- A clear cover that keeps fingers and dust off a small camera lens without spoiling the picture.
- Datum: lens axis, with heights forward from the camera head's pivot axis.
- Bezel in front: opening 9.0 mm in diameter, rear face at height 10.9, front face at 11.9. Its skirt is about 10.85 mm in bore behind that.
- Floor of the head behind: height 9.2.
- Lens: 6.6 in diameter, front at 9.5; it must not be touched.
- The head's rim stands at height 12.0 and should take the scratches when the aircraft lands on its nose.
- Indoor air and mild outdoor weather, 0 to 40 °C.
- Yearly need: 200,000.

Acrylic moulds clear, resists scratches better than polycarbonate and needs no coating at this price. Both mould halves are polished.

The window is a shallow dome 8.8 mm across with a flange 10.5 mm across. The flange sits behind the bezel, so a push from outside can't be resisted by the bezel itself and goes into the glue round the flange. The dome rises to 11.9, level with the bezel and 0.1 mm under the head's rim.

The wall is 1.1 mm at the centre. The outer and inner faces have radii of 14.2 and 13.6 mm, so close that the window hardly acts as a lens. The inner face stays 0.9 mm off the lens's rim.

A flat 0.35 mm deep on the flange takes the gate. Its stub stays clear of the bezel's skirt, and the bezel hides the mark.

CAD program (build123d, mm):

```python
"""Lens window. A clear dome with a flange behind the bezel."""

from build123d import *

WALL = 1.0
BARREL_END = 12.0
BEZEL_D = 12.9
WINDOW_D = 9.0
GATE_FLAT = 0.35  # on the flange, so that the gate's stub clears the bore of the bezel's skirt

r, flange, seat, thick, rise = WINDOW_D / 2 - 0.1, BEZEL_D / 2 - WALL - 0.2, BARREL_END - 0.1 - WALL, 1.1, 0.7
with BuildPart() as window:
    with BuildSketch(Plane.XZ):
        with BuildLine():
            TangentArc((0, seat + 0.3 + rise), (r, seat + 0.3), tangent=(1, 0))
            Polyline((r, seat + 0.3), (r, seat), (flange, seat), (flange + 0.02, seat - thick), (r - 0.2, seat - thick), (r - 0.4, seat + 0.4 - thick))
            TangentArc((0, seat + 0.3 + rise - thick), (r - 0.4, seat + 0.4 - thick), tangent=(1, 0))
            Line((0, seat + 0.3 + rise - thick), (0, seat + 0.3 + rise))
        make_face()
    revolve()
    split(bisect_by=Plane.YZ.offset(flange - GATE_FLAT), keep=Keep.BOTTOM)

result = window.part
```
